Three baths of molten paraffin, 5 L or more each at up to 65 °C, share one tank. This part is its floor, front and rear; flat ends and two dividers are separate and get welded in.

Datum: middle of the underside, y to the rear. The ends close it at x ±210, the dividers stand at x ±70. The dividers' front parts are 166 mm high, so that a full bath runs into the next and not out of the front. A drip tray slides out forwards above the baths, with its underside at z = 178. A roof, its underside at z = 298.5, joins the rear. Three 8 mm pipes are welded upright inside the rear. Heater mats are glued outside: 400 x 240 mm below, 400 x 270 mm behind. There is room from y -150 to 150, less 6 mm for the rear mat. About 14 kg of wax in all; 400 tanks a year.

Wax finds every leak, so the fewer seams lie below its surface the better. Floor, front and rear are one sheet of 1.5 mm stainless 304 with two bends; below the wax level, only the ends add seams to the outside.

The part is 420 mm long and 264 mm deep. With dividers of the same sheet, the middle bath measures 138.5 x 261 mm inside. Filled to the dividers' 166 mm it stands 164.5 mm deep and holds 5.9 L.

The front is 168 mm high. That is 2 mm above the dividers, so a full bath spills sideways first, and 10 mm below the tray that slides out over it. The rear goes up to 298.5 mm and meets the roof. It thus backs the pipes all the way up to the roof and gives the rear mat a flat face to warm them through.

Both mats sit on plain sheet without holes. The bends have an inside radius of 1.5 mm, so little wax is lost in the corners.

The model, in OpenSCAD:

```openscad
// Tank body.

$fn = 96;

T = 1.5;
TANK_HALF = 210;
TANK_SIDE = 132;
TANK_RIM = 168;
TANK_TOP = 300;

eps = 0.01;

// Upright section from bottom to top, with its two lower corners rounded.
module trough(half, bottom, top, radius) {
    hull() {
        for (side = [-1, 1])
            translate([side * (half - radius), bottom + radius])
                circle(r = radius);
        translate([-half, top - 1])
            square([2 * half, 1]);
    }
}

// Bent sheet: low wall at -y, floor, high wall at +y.
module profile() {
    difference() {
        trough(TANK_SIDE, 0, TANK_TOP - T, 2 * T);
        trough(TANK_SIDE - T, T, TANK_TOP, T);
        translate([-TANK_SIDE - eps, TANK_RIM])
            square([T + 2 * eps, TANK_TOP - TANK_RIM]);
    }
}

translate([-TANK_HALF, 0, 0])
    rotate([90, 0, 90])
        linear_extrude(height = 2 * TANK_HALF)
            profile();
```
